A small motor drives the ball feeder of a table tennis robot through a chain of gears. This one takes the motor's motion and passes it on.

- Driven by an acetal pinion: 12 teeth, module 0.8, 20°, profile shift +0.3, centre distance 28.8 mm. It must turn at a fifth of the pinion's 6,000 rpm.
- Drives an acetal wheel: 66 teeth, shift -0.3, centre distance 31.2 mm, at 5.5 to 1.
- Turns on a fixed 3 mm steel pin, between a boss at 0 and another at 12.6 mm. The pinion's teeth cover 0 to 7.8 mm; the driven wheel lies from 6.3 to 11.3 mm.
- Torque 0.025 N m.
- No oil near the balls. 10,000 a year.

The ratios and centre distances fix 60 teeth for the wheel and 12 for its pinion, moulded in one piece so that no joint has to carry the torque.

Both mates are acetal, so this gear is PA6: unlike plastics wear less on each other when they run dry. Twelve teeth would be undercut at standard depth. A shift of +0.3 just avoids that, and the wheel takes -0.3 to keep its centre distance.

The wheel is 5 mm wide and stays clear of the next one; the pinion adds 7 mm and covers its full width. At 12 mm overall the gear has 0.6 mm of end float. Tooth force on the pinion is 0.025 / 0.0048 = 5.2 N, which is little for teeth 5 mm wide. A 2 mm web between rim and hub keeps the section even, so the gear cools round. The bore is 3.2 mm on the 3 mm pin.

The model, in FreeCAD:

```python
"""First gear."""

import math
import FreeCAD as App
import Part
from FreeCAD import Vector

MODULE, PINION, WHEEL_TEETH, SHIFT, BACKLASH = 0.8, 12, (60, 66, 72), 0.3, 0.16
LAYER_X = (27, 33, 39.5)
GEAR_W = 5


def sin(angle):
    return math.sin(math.radians(angle))


def cos(angle):
    return math.cos(math.radians(angle))


def tan(angle):
    return math.tan(math.radians(angle))


def polar(radius, angle):
    return Vector(radius * cos(angle), radius * sin(angle), 0)


def joined(turns):
    """A face from points and three-point arcs, with straight lines between them."""
    edges = []
    for turn, following in zip(turns, turns[1:] + turns[:1]):
        if len(turn) == 3:
            edges.append(Part.Arc(*turn).toShape())
        if (turn[-1] - following[0]).Length > 1e-6:
            edges.append(Part.LineSegment(turn[-1], following[0]).toShape())
    return Part.Face(Part.Wire(edges))


def rod(diameter, z0, z1, draft):
    """A round rod from z0 to z1, narrowing by the draft."""
    height = abs(z1 - z0)
    way = Vector(0, 0, 1 if z1 > z0 else -1)
    return Part.makeCone(diameter / 2, diameter / 2 - height * tan(draft), height, Vector(0, 0, z0), way)


SIDES = (-1, 1)


def gear_outline(teeth, shift):
    """Involute teeth of 20 degrees, the first on +x."""
    pitch = MODULE * teeth / 2
    base, tip, root = pitch * cos(20), pitch + MODULE * (1 + shift), pitch - MODULE * (1.25 - shift)

    def involute(r):
        return math.sqrt((r / base) ** 2 - 1) - math.acos(base / r)

    def half(r):
        thickness = MODULE * (math.pi / 2 + 2 * shift * tan(20)) - BACKLASH / 2
        return math.degrees(thickness / (2 * pitch) + involute(pitch) - involute(r))

    start, turns = max(base, root), []
    radii = (start, (start + tip) / 2, tip)
    for k in range(teeth):
        middle = 360 * k / teeth
        feet = [[[polar(root, middle + side * half(start))]] if root < base else [] for side in SIDES]
        turns += feet[0]
        turns.append([polar(r, middle - half(r)) for r in radii])
        turns.append([polar(r, middle + half(r)) for r in radii[::-1]])
        turns += feet[1]
    return joined(turns)


def gear_wheel(teeth, *hubs):
    """A toothed rim on a thin web."""
    wheel = gear_outline(teeth, -SHIFT).extrude(Vector(0, 0, GEAR_W))
    for face, floor, hub_d in zip((0, GEAR_W), (1.5, GEAR_W - 1.5), hubs):
        wheel = wheel.cut(rod(MODULE * teeth - 7, face, floor, 5).cut(rod(hub_d, floor, face, 5)))
    return wheel


def transfer_gear(stage):
    top = LAYER_X[stage + 1] - LAYER_X[stage] + GEAR_W + 1 + 0.4 * stage
    wheel = gear_wheel(WHEEL_TEETH[stage], 7.2, 12.6)
    pinion = gear_outline(PINION, SHIFT).extrude(Vector(0, 0, top - GEAR_W))
    pinion.translate(Vector(0, 0, GEAR_W))
    gear = wheel.fuse(pinion).removeSplitter()
    return gear.cut(Part.makeCylinder(3.2 / 2, top + 1))


result = transfer_gear(0)
Part.show(result)
```
